- This is the left rear side wall of a welded frame that carries a gripped tree stem.
- It stands upright between two horizontal decks, 300 mm apart face to face.
- Datum: its front end at mid-height. From there it runs straight for 289 mm, to the inner face of the decks' folded rear tabs.
- The tabs join the decks with a 30 mm inside radius. The wall meets them at 48° to the frame's cross axis.
- Fitters must reach hose fittings behind it by hand, through an opening at least 90 mm wide and 190 mm high, centred 150 mm from the front end.
- A removable sheet cover, 156 × 258 mm, closes that opening; it takes four M8 screws, 86 and 214 mm from the front end, 114 mm above and below mid-height.
- Load: size it for the whole stem, 14.7 kN vertically, though other walls share it.
- Outdoors, wet and dusty. 80 needed a year.

A flat plate does this job: 7.94 mm S355, laser cut and tapped. It needs no wear steel, since no timber touches it.

The plate is 289 × 300 mm. Its two rear corners are cut off by 41 × 30 mm, which clears the decks' bends at the 48° angle.

The window is 102 × 218 mm and leaves a strip 41 mm high above and below. With the whole 14.7 kN on this wall, the strips see 14,700 / (2 × 41 × 7.94) = 23 MPa in shear. Their bending peaks about 30 mm from the window's middle, where they are 49 mm high: 7,350 N × 30 mm / (7.94 × 49² / 6) = 69 MPa.

The window's 48 mm corner radii keep that bending low. They also leave solid metal for the four M8 threads, which sit close to the corners, inside the cover's edge.

The model, in OpenSCAD:

```openscad
// Left web.

$fn = 96;

T8 = 7.94;
FRAME_H = 300;
DECK_BEND_R = 30;
LEFT_WEB_L = 289;
LEFT_WINDOW = 150;
LEFT_COVER_SCREWS = [for (x = [86, 214], z = [-114, 114]) [x, z]];
eps = 0.01;

h = FRAME_H / 2;

module rounded_rectangle(size, r) {
    offset(r = r)
        square([size[0] - 2 * r, size[1] - 2 * r], center = true);
}

// Tapped holes right through a plate.
module down(size, spots, t) {
    for (p = spots)
        translate([p[0], p[1], -eps])
            cylinder(d = size, h = t + 2 * eps);
}

difference() {
    linear_extrude(height = T8)
        difference() {
            polygon([
                [0, -h],
                [LEFT_WEB_L - 41, -h],
                [LEFT_WEB_L, DECK_BEND_R - h],
                [LEFT_WEB_L, h - DECK_BEND_R],
                [LEFT_WEB_L - 41, h],
                [0, h]
            ]);
            translate([LEFT_WINDOW, 0])
                rounded_rectangle([102, 218], 48);
        }
    down(8, LEFT_COVER_SCREWS, T8);
}
```
